A servo motor and a ball screw meet in this support, 35 mm above a machine bed (z 0; motor face y 0). The 60 mm square motor has a 50 mm spigot and M5 screws on a 70 circle at 45 degrees. Behind it follow a coupling, 32 across, y 6.5 to 59.5, clamped from above; a 22 mm hexagon locknut, y 61 to 72, round and 21.5 across from y 67, with an M4 set screw put in from above at y 66.5; two bearings, 28 across, y 72 to 88; and their retainer, 47 across, y 88 to 92, on four M4 at a 37 circle. The support stands on seats at z 18, from y 10.5, between walls at x ±34.5, with M5 threads at x ±27, y 23 and 66, and 4 mm dowels on a pad at z 10, x ±17, y 80; it holds an 88 mm wide cover at z 63.5 by M3 screws at x ±16, z 66.5, and takes 1,388 N either way, or 4.3 kN toward the motor in a crash. Yearly need: 1,000.

The coupling and the set screw both want an opening from above, so I extrude a hollow 6061-T6 section that stands upright. The die makes the 42 x 58 window, and motor flange and bearing seat stay one piece. At 1,000 a year this saves milling the window out of each block.

The set screw reaches 0.5 mm past the window's back wall; a half-round groove there lets it in. A 24 mm hole passes the locknut's round end and leaves a shoulder 2 mm wide for the outer ring. With 0.3 off for the ring's chamfer, 4.3 kN on 137 mm² is 31 MPa. The bearing bore is 15.5 deep for a pair 16 wide, so the retainer always clamps the rings and never the housing.

The flange is 10 thick. Its cover screws sit in counterbores 7.5 deep at z 66.5, where their key passes above the motor, whose top is at z 65. One dowel enters a round hole and the other a slot, so their spacing cannot bind.

CAD program (FreeCAD, mm):

```python
"""Drive housing. y = 0 is the flange's back."""

import FreeCAD as App
import Part
from FreeCAD import Vector
from math import cos, radians, sin

WIDTH, AXIS_Z = 95, 35
LEAD_IN, EDGE = 0.5, 0.3  # chamfers of bores, and of small holes and edges
CLEAR = {3: 3.4, 5: 5.5}
REAM_STOCK = 0.2
DOWEL_D = 4
DOWEL_SLOT_L = 4.6  # the left dowel of a pair enters a round hole, the right one a slot, H7 wide, that points at it


def both(x, *others):
    """A left and a right place for each of the other coordinates."""
    return [(side * x, other) for other in others for side in (-1, 1)]


def about_axis(circle, *angles):
    """Places (x, z) on a circle about the screw; angles run from +x toward +z."""
    return [(circle / 2 * cos(radians(a)), AXIS_Z + circle / 2 * sin(radians(a))) for a in angles]


DIAGONALS = (45, 135, 225, 315)
FLANGE_T, FLANGE_WAIST_Z, FLANGE_WAIST_R = 10, 45, 8
FLANGE_LOW_Z = 0.5
MOUTH_D, MOUTH_DEPTH, FLANGE_BORE = 55, 0.5, 37  # the recess's mouth clears the root of the motor's spigot
PILOT_D, PILOT_DEPTH = 50, 4.5
MOTOR_HOLES, MOTOR_TAP = about_axis(70, *DIAGONALS), (5, 0.8, 11.6, 13)  # d, pitch, depths of thread and core hole
COVER_SCREW_BORE, COVER_SCREW_SINK = 6, 7.5  # backed off, a screw lies wholly within the flange
LEDGE_Z = 40
SEAT_Z = 18
SUPPORT_X, SUPPORT_Z, SUPPORT_HOLE_X, SUPPORT_BORE, SUPPORT_SEAT_Z = 33, 63.5, 27, 9.5, 36
TONGUE_X, TONGUE_Z = 21, 10.3  # the window is as wide as the tongue
TONGUE_DOWEL_X = 17
TONGUE_REAM = (5.5, 6.3)  # depths of reamed and drilled hole
HOUSING_L, WINDOW_L, KEY_GROOVE_D, DIE_R = 82, 58, 5, 0.5
HOUSING_HOLES, HOUSING_DOWELS = both(SUPPORT_HOLE_X, 13, 56), both(TONGUE_DOWEL_X, 70)
HOUSING_RAMP = 1  # on the rear top edge, where the cover's ribs run up
LOCKNUT_ROOM_D, RETAINER_ROOM_D = 24, 47.4
FIXED_D = 28
BEARING_W = 8
RETAINER_T = 4
RETAINER_HOLES, RETAINER_TAP = about_axis(37, *DIAGONALS), (4, 0.7, 9.2, 11)
RETAINER_GAP = 0.5  # the pair stands out of its bore, so that the retainer clamps it even at its least width
RECESS_DEPTH, FIXED_DEPTH = RETAINER_T + RETAINER_GAP, 2 * BEARING_W - RETAINER_GAP
COVER_W = 88
COVER_EDGE_Z = 67
COVER_CROWN_Z = 71
COVER_PORTS = both(16, 66.5)


def placed(x, y, z, turn):
    """A place whose axes are turned about x."""
    return App.Placement(Vector(x, y, z), App.Rotation(Vector(1, 0, 0), turn))


def on_top(places, z):
    return [placed(x, y, z, 0) for x, y in places]


def on_bottom(places, z):
    return [placed(x, y, z, 180) for x, y in places]


def on_front(places, y):
    return [placed(x, y, z, 90) for x, z in places]


def on_rear(places, y):
    return [placed(x, y, z, -90) for x, z in places]


ON_AXIS = [(0, AXIS_Z)]


def polygon(points):
    """A face from its corners."""
    return Part.Face(Part.makePolygon(points + points[:1]))


def turned(outline):
    """A solid of revolution from (radius, length) corners, about z."""
    return polygon([Vector(r, 0, z) for r, z in outline]).revolve(Vector(0, 0, 0), Vector(0, 0, 1), 360)


def bore(d, depth, mouth=0):
    """A flat-bottomed hole down from z = 0, with a chamfered mouth."""
    rim = [(d / 2 + mouth, 0), (d / 2, -mouth)] if mouth else [(d / 2, 0)]
    return turned([(0, 0), *rim, (d / 2, -depth), (0, -depth)])


def stepped(d, depth, core, drilled):
    """A tapped or reamed hole with the drilled hole that goes on below it."""
    return turned([(0, 0), (d / 2 + EDGE, 0), (d / 2, -EDGE), (d / 2, -depth), (core / 2, -depth), (core / 2, -drilled), (0, -drilled)])


def tapped(tap):
    d, pitch, thread, drilled = tap
    return stepped(d, thread, d - pitch, drilled)


def core_for(d):
    """The stock drill that goes before a reamer."""
    return round(d - REAM_STOCK, 1)


def reamed(d, ream):
    depth, drilled = ream
    return stepped(d, depth, core_for(d), drilled)


def dowel_slot(depth):
    """A slot along x, as wide as a dowel."""
    r = DOWEL_D / 2
    c = DOWEL_SLOT_L / 2 - r
    wire = Part.Wire([
        Part.LineSegment(Vector(-c, r, 0), Vector(c, r, 0)).toShape(),
        Part.Arc(Vector(c, r, 0), Vector(c + r, 0, 0), Vector(c, -r, 0)).toShape(),
        Part.LineSegment(Vector(c, -r, 0), Vector(-c, -r, 0)).toShape(),
        Part.Arc(Vector(-c, -r, 0), Vector(-c - r, 0, 0), Vector(-c, r, 0)).toShape(),
    ])
    return Part.Face(wire).extrude(Vector(0, 0, -depth))


def sink(part, tool, places):
    """Takes a tool's shape out of the part, at each place."""
    return part.cut([tool.transformed(place.toMatrix()) for place in places])


def mirrored(half):
    """A whole outline from the corners of its right half."""
    return half + [(-x, z) for x, z in reversed(half) if x]


def edges_at(shape, *places):
    """The shape's edges with their middles at these places, right and left."""
    found = []
    for edge in shape.Edges:
        c = edge.CenterOfMass
        if any((Vector(abs(c.x), c.y, c.z) - Vector(*place)).Length < 1e-3 for place in places):
            found.append(edge)
    return found


def slab(x, y, z):
    """A box between two values on each axis."""
    return Part.makeBox(x[1] - x[0], y[1] - y[0], z[1] - z[0], Vector(x[0], y[0], z[0]))


def flange_prism():
    """As wide as the base below, and shaped like the cover above; as long as the whole housing."""
    half = [(WIDTH / 2, FLANGE_LOW_Z), (WIDTH / 2, LEDGE_Z), (COVER_W / 2, FLANGE_WAIST_Z), (COVER_W / 2, COVER_EDGE_Z)]
    points = [Vector(x, -FLANGE_T, z) for x, z in [(-x, z) for x, z in reversed(half)] + half]
    crown = Part.Arc(points[-1], Vector(0, -FLANGE_T, COVER_CROWN_Z), points[0]).toShape()
    face = Part.Face(Part.Wire(Part.makePolygon(points).Edges + [crown]))
    prism = face.extrude(Vector(0, FLANGE_T + HOUSING_L, 0))
    middle = (HOUSING_L - FLANGE_T) / 2
    prism = prism.makeFillet(FLANGE_WAIST_R, edges_at(prism, (COVER_W / 2, middle, FLANGE_WAIST_Z)))
    return prism.makeFillet(1, edges_at(prism, (COVER_W / 2, middle, COVER_EDGE_Z), (WIDTH / 2, middle, LEDGE_Z)))


def housing_extrusion():
    """The drive housing's hollow extrusion: flange, body and window."""
    outline = mirrored([(WIDTH / 2, -FLANGE_T), (WIDTH / 2, 0), (SUPPORT_X, 0), (SUPPORT_X, HOUSING_L)])
    body = polygon([Vector(x, y, 0) for x, y in outline]).extrude(Vector(0, 0, COVER_CROWN_Z))
    middle = COVER_CROWN_Z / 2
    body = body.makeFillet(DIE_R, edges_at(body, (SUPPORT_X, 0, middle)))
    window = slab((-TONGUE_X, TONGUE_X), (0, WINDOW_L), (0, COVER_CROWN_Z))
    window = window.makeFillet(DIE_R, edges_at(window, (TONGUE_X, 0, middle), (TONGUE_X, WINDOW_L, middle)))
    # A key reaches the locknut's set screw down this groove.
    groove = Part.makeCylinder(KEY_GROOVE_D / 2, COVER_CROWN_Z, Vector(0, WINDOW_L, 0))
    groove.rotate(Vector(0, WINDOW_L, 0), Vector(0, 0, 1), -90)  # the seam lies in the window
    return body.cut(window).cut(groove)


def support_holes(part, holes, dowels):
    """Holes for the screws into the seats, and a dowel hole and slot in the tongue between them."""
    part = sink(part, bore(CLEAR[5], SUPPORT_Z - SEAT_Z), on_top(holes, SUPPORT_Z))
    part = sink(part, bore(SUPPORT_BORE, SUPPORT_Z - SUPPORT_SEAT_Z), on_top(holes, SUPPORT_Z))
    part = sink(part, reamed(DOWEL_D, TONGUE_REAM), on_bottom(dowels[:1], TONGUE_Z))
    depth, drilled = TONGUE_REAM
    part = sink(part, dowel_slot(depth), on_bottom(dowels[1:], TONGUE_Z))
    mouth = Vector(*dowels[1], TONGUE_Z)
    part = part.makeChamfer(EDGE, [e for e in part.Edges if (e.CenterOfMass - mouth).Length < DOWEL_SLOT_L / 2])
    return sink(part, bore(core_for(DOWEL_D), drilled), on_bottom(dowels[1:], TONGUE_Z))


def support_prism(half):
    """Two shoulders that stand on the seats, with the tongue between them."""
    outline = mirrored([(TONGUE_X, TONGUE_Z), (TONGUE_X, SEAT_Z), (half, SEAT_Z), (half, SUPPORT_Z)])
    return polygon([Vector(x, 0, z) for x, z in outline]).extrude(Vector(0, HOUSING_L, 0))


housing = housing_extrusion().common(flange_prism())
around = slab((-WIDTH / 2, WIDTH / 2), (0, HOUSING_L), (0, COVER_CROWN_Z))
housing = housing.cut(around.cut(support_prism(SUPPORT_X + DIE_R)))
housing = housing.cut(slab((-TONGUE_X, TONGUE_X), (0, WINDOW_L), (TONGUE_Z, SEAT_Z))).removeSplitter()
housing = housing.makeChamfer(HOUSING_RAMP, edges_at(housing, (0, HOUSING_L, SUPPORT_Z)))
housing = support_holes(housing, HOUSING_HOLES, HOUSING_DOWELS)
housing = sink(housing, bore(MOUTH_D, MOUTH_DEPTH), on_front(ON_AXIS, -FLANGE_T))
housing = sink(housing, bore(PILOT_D, PILOT_DEPTH - MOUTH_DEPTH, EDGE), on_front(ON_AXIS, MOUTH_DEPTH - FLANGE_T))
housing = sink(housing, bore(FLANGE_BORE, FLANGE_T - PILOT_DEPTH, LEAD_IN), on_front(ON_AXIS, PILOT_DEPTH - FLANGE_T))
housing = sink(housing, tapped(MOTOR_TAP), on_front(MOTOR_HOLES, -FLANGE_T))
housing = sink(housing, bore(CLEAR[3], FLANGE_T), on_front(COVER_PORTS, -FLANGE_T))
housing = sink(housing, bore(COVER_SCREW_BORE, COVER_SCREW_SINK), on_front(COVER_PORTS, -FLANGE_T))
housing = sink(housing, bore(RETAINER_ROOM_D, RECESS_DEPTH, EDGE), on_rear(ON_AXIS, HOUSING_L))
housing = sink(housing, bore(FIXED_D, FIXED_DEPTH, LEAD_IN), on_rear(ON_AXIS, HOUSING_L - RECESS_DEPTH))  # H7
housing = sink(housing, bore(LOCKNUT_ROOM_D, HOUSING_L - WINDOW_L + 5), on_rear(ON_AXIS, HOUSING_L))  # runs out into the window
housing = sink(housing, tapped(RETAINER_TAP), on_rear(RETAINER_HOLES, HOUSING_L - RECESS_DEPTH))

result = housing.removeSplitter()
Part.show(result)
```
